The shaft of a servo motor carries its rotor, two bearings, an encoder and the customer's hub. Positions are in mm from the motor's mounting face, positive outward.

- Hub: 14 h6 out to 30; key 5 x 5 x 20 from 7 to 27; M5 thread in the tip. Stationary parts reach 3, and the hub must not touch them.
- Lip seal on 15 mm, from -4 to 1.
- Front bearing, 15 mm bore, -19 to -8.
- Rotor parts, 16 mm bore, glued on, -74 to -26. The sheets, from -72 to -28, have a key tab 2.9 wide and 1 high.
- Rear bearing, 12 mm bore, -98.85 to -88.85, kept by a 12 x 1 circlip.
- Encoder hub, 8 mm bore, -120 to -103, drawn on by an M3 screw.
- Loads: 245 N sideways at 17, 74 N along the axis, 3.8 N m peak.
- 3,000 a year.

Everything slides on from one end or the other, so the diameters fall both ways from a single 20 mm collar. The rotor stops on its rear face, the front bearing on its front face.

C45 bar is turned, the keyways are milled and the journals ground. Bare C45 is too soft for the lip seal, which would wear a groove in it, so the seal's track, from -5 to 2, is induction-hardened to at least 45 HRC before it is ground. Bending is worst at the front bearing: 245 N x 30.5 mm on a 15 mm section gives 23 MPa, far below what C45 bears.

Both bearing journals are 0.005 mm over nominal for a light press. The front one runs on at the same size under the seal, to 4.5 mm. There the step down to 14 mm stops the hub, 1.5 mm clear of the stationary parts. The step is narrow, about 0.4 mm, so a hub whose bore has a larger chamfer rides over it. With a chamfer of 1 mm at 45 degrees the hub stops at 3.9 mm, still 0.9 mm clear; over a step at 3.5 mm it would ride to 2.9 mm and touch the stationary parts. A hub with more than 1.4 mm would come within 0.5 mm of them, and needs a shim ring, 14 x 20 x 1 mm, between it and the step. A gap 6 mm wide is cut through the ring, so that it passes the key. The shaft's protective cap passes over the step too: its designer is asked to make its 15.4 mm mouth 2.9 mm deep instead of 1.9 mm.

The step's edge is broken by only 0.1 mm and can cut the seal's lip. The seal therefore goes on before the key, over a thin sleeve with a tapered nose, 14.1 mm inside and 15.1 mm outside, which covers the keyway and butts against the step.

The rotor seat is 15.96 mm, which leaves room for glue. Its groove, 3 wide and 1.2 deep, is open at the rear, and its rounded end lies beyond the last sheet, so every tab finds the full width.

CAD program (build123d, mm):

```python
"""Shaft. Origin on its rear end, 120 behind the motor's mounting face; z runs toward the tip, keyways toward +x.
Names that end in _Z or _ZS are motor z, counted from 132 behind the mounting face.
The seal's track, motor z 127 to 134, is induction-hardened to at least 45 HRC before it is ground."""

from build123d import *

UP = (Align.CENTER, Align.CENTER, Align.MIN)
DOWN = (Align.CENTER, Align.CENTER, Align.MAX)
CUT = Mode.SUBTRACT
LEAD_IN = 0.4
HOUSING_Z = 43
FACE_Z = 132
PILOT_H = 3
FRONT_BEARING, REAR_BEARING = (15, 35, 11), (12, 32, 10)  # 6202 and 6201
REAR_NIP = 0.15  # the rear bearing stands this far out of its seat in the motor's casing
FRONT_BEARING_Z = 113
REAR_BEARING_Z = HOUSING_Z + REAR_NIP - REAR_BEARING[2]
JOURNAL_GRIP = 0.005  # both journals k5, under bearings of C3 clearance
STACK_Z = 60
SHEET_T = 0.5
SHEETS = 88
STACK = SHEETS * SHEET_T
RING_T = 2
SHAFT_D, SHAFT_OUT, KEY_W, KEY_LEN, KEYWAY_DEPTH, KEY_Z = 13.995, 30, 5, 20, 3, 149  # 14 h6, key DIN 6885 A 5 x 5 x 20
KEYWAY_W = 4.97  # P9
STUB_D, STUB_Z, JOURNAL_Z, SEAT_D, COLLAR_D = 7.98, 12, 29.5, 15.96, 20
CLIP_GROOVE_D = 11.5
CLIP_GROOVE_W = 1.1
TAB_GROOVE = (3, 1.2)
TIP_TAP, STUB_TAP = (5, 10), (3, 8)  # thread and depth
COLLAR_Z, TIP_Z = STACK_Z + STACK + RING_T, FACE_Z + SHAFT_OUT
SHOULDER_Z, SHOULDER_EDGE = FACE_Z + PILOT_H + 1.5, 0.1  # a hub that is pushed home stops here, or 0.6 lower with a 1 mm chamfer, clear of all that stands still
TAB_GROOVE_ZS = (HOUSING_Z - 0.7, COLLAR_Z - 1.7)


def section(points):
    """A half section, to be revolved about z."""
    with BuildSketch(mode=Mode.PRIVATE) as half:
        with BuildLine():
            Polyline(*points, close=True)
        make_face()
    return Plane.XZ * half.sketch


def shaft_steps():
    """Diameter and motor z of the end of each step, from the encoder's stub to the tip."""
    return [(STUB_D, JOURNAL_Z), (REAR_BEARING[0] + JOURNAL_GRIP, HOUSING_Z + REAR_NIP), (SEAT_D, COLLAR_Z), (COLLAR_D, FRONT_BEARING_Z), (FRONT_BEARING[0] + JOURNAL_GRIP, SHOULDER_Z), (SHAFT_D, TIP_Z)]


outline, start = [(0, 0)], 0
for k, (d, end) in enumerate(shaft_steps()):
    r, end, edge = d / 2, end - STUB_Z, SHOULDER_EDGE if end == SHOULDER_Z else LEAD_IN
    outline += [(r - LEAD_IN, start), (r, start + LEAD_IN)] if k <= 3 else [(r, start)]
    outline += [(r, end - edge), (r - edge, end)] if k >= 3 else [(r, end)]
    start = end
with BuildPart() as shaft:
    revolve(section(outline + [(0, start)]), Axis.Z)
    with BuildSketch(Plane.XY.offset(REAR_BEARING_Z - STUB_Z)):  # circlip groove
        Circle(REAR_BEARING[0])
        Circle(CLIP_GROOVE_D / 2, mode=CUT)
    extrude(amount=-CLIP_GROOVE_W, mode=CUT)
    with BuildSketch(Plane.YZ.offset(SHAFT_D / 2 - KEYWAY_DEPTH)):
        with Locations((0, KEY_Z - STUB_Z)):
            SlotOverall(KEY_LEN, KEYWAY_W, rotation=90)
    extrude(amount=KEY_W, mode=CUT)
    with BuildSketch(Plane.YZ.offset(SEAT_D / 2 - TAB_GROOVE[1])):  # takes the tabs of the laminations
        with Locations((0, sum(TAB_GROOVE_ZS) / 2 - STUB_Z)):
            SlotCenterToCenter(TAB_GROOVE_ZS[1] - TAB_GROOVE_ZS[0], TAB_GROOVE[0], rotation=90)
    extrude(amount=TAB_GROOVE[1] + 0.1, mode=CUT)
    Cylinder(STUB_TAP[0] / 2, STUB_TAP[1], align=UP, mode=CUT)
    with Locations((0, 0, start)):
        Cylinder(TIP_TAP[0] / 2, TIP_TAP[1], align=DOWN, mode=CUT)

result = shaft.part
```
